We need the visible end of a mirror's tilt pivot. It closes a chromed steel barrel, 11 mm across with a 0.25 mm chamfer, and pulls on a stud inside it.

From the barrel's outer face inward: a 6.3 mm bore, 16.9 mm deep. The stud's M4 x 0.7 tip stops 3 mm inside the face and has 16 mm of thread. The stud can't turn. Tightening your part draws it the last 0.6 mm out to that place and loads a spring stack to 457 N, which sets the friction. An owner must be able to reset that with a household screwdriver, without opening the head. People brush past it, so no sharp corners, and it should look like part of the barrel. Two per mirror, 40,000 a year, in damp rooms.

The stud ends below the face, so the thread has to reach in to it. The nut is a dome with a 6 mm barrel, 9 mm long, which slides into the 6.3 mm bore. It is tapped M4 for 8 mm. With the friction set, 6 mm of thread engages, 1.5 diameters, and 2 mm is left for drawing the stud further out.

The barrel's wall is 1 mm at the thread's outside. The pull gives 457 / 15.7 mm² = 29 MPa there.

The dome is 10.5 mm across, which matches the flat left inside the chamfer, and 4.5 mm high. A slot 0.8 mm wide and 1.3 mm deep takes the screwdriver. Left square, its long edges would be sharp corners where people brush past, which the brief rules out, so they are rounded to about 0.2 mm, by tumbling, before the nut is chromed. The ends of its floor meet the dome at a blunt 140°. The drilled hole ends in a cone, with about 1.7 mm of steel between it and the slot.

It is headed from cold-heading steel in two blows, since turning 40,000 domes from bar would waste metal. It is then slotted, tumbled, drilled, tapped and chromed to match the barrel. Last, the thread gets a locking patch, so that the nut stays where the screwdriver leaves it.

The part in FreeCAD (millimetres):

```python
"""Pivot nut. Dome with a tapped barrel."""

import math

import FreeCAD as App
import Part
from FreeCAD import Vector

DOME_D = 10.5
DOME_H = 4.5
STUD_M = 4
STUD_PITCH = 0.7
NUT_D, NUT_L, NUT_TAP, NUT_DRILL, SLOT_W, SLOT_DEPTH = 6, 9, 8, 9.5, 0.8, 1.3  # a screwdriver sets the friction from outside, 0.85 turn from touching
RIM_H = 0.6
SLOT_R = 0.2  # on the slot's long edges, by tumbling

dome_rise = DOME_H - RIM_H
dome_r = ((DOME_D / 2) ** 2 + dome_rise**2) / (2 * dome_rise)
half_angle = math.asin(DOME_D / 2 / dome_r) / 2
dome_mid = Vector(dome_r * math.sin(half_angle), 0, DOME_H - dome_r * (1 - math.cos(half_angle)))

bore = (STUD_M - STUD_PITCH) / 2
top = Vector(0, 0, DOME_H)
rim = Vector(DOME_D / 2, 0, RIM_H)
dome = Part.Arc(top, dome_mid, rim).toShape()
barrel = Part.makePolygon([
    rim,
    Vector(DOME_D / 2, 0, 0),
    Vector(NUT_D / 2, 0, 0),
    Vector(NUT_D / 2, 0, -NUT_L),
    Vector(STUD_M / 2, 0, -NUT_L),
    Vector(STUD_M / 2, 0, NUT_TAP - NUT_L),
    Vector(bore, 0, NUT_TAP - NUT_L),
    Vector(bore, 0, NUT_DRILL - NUT_L),
    Vector(0, 0, NUT_DRILL - NUT_L + 0.6 * bore),
    top,
])
profile = Part.Face(Part.Wire([dome] + barrel.Edges))
nut = profile.revolve(Vector(0, 0, 0), Vector(0, 0, 1), 360)

slot = Part.makeBox(
    DOME_D, SLOT_W, SLOT_DEPTH, Vector(-DOME_D / 2, -SLOT_W / 2, DOME_H - SLOT_DEPTH)
)
nut = nut.cut(slot)

long_edges = sorted(nut.Edges, key=lambda e: e.CenterOfMass.z)[-2:]  # the slot's two long edges lie highest
result = nut.makeFillet(SLOT_R, long_edges)
Part.show(result)
```
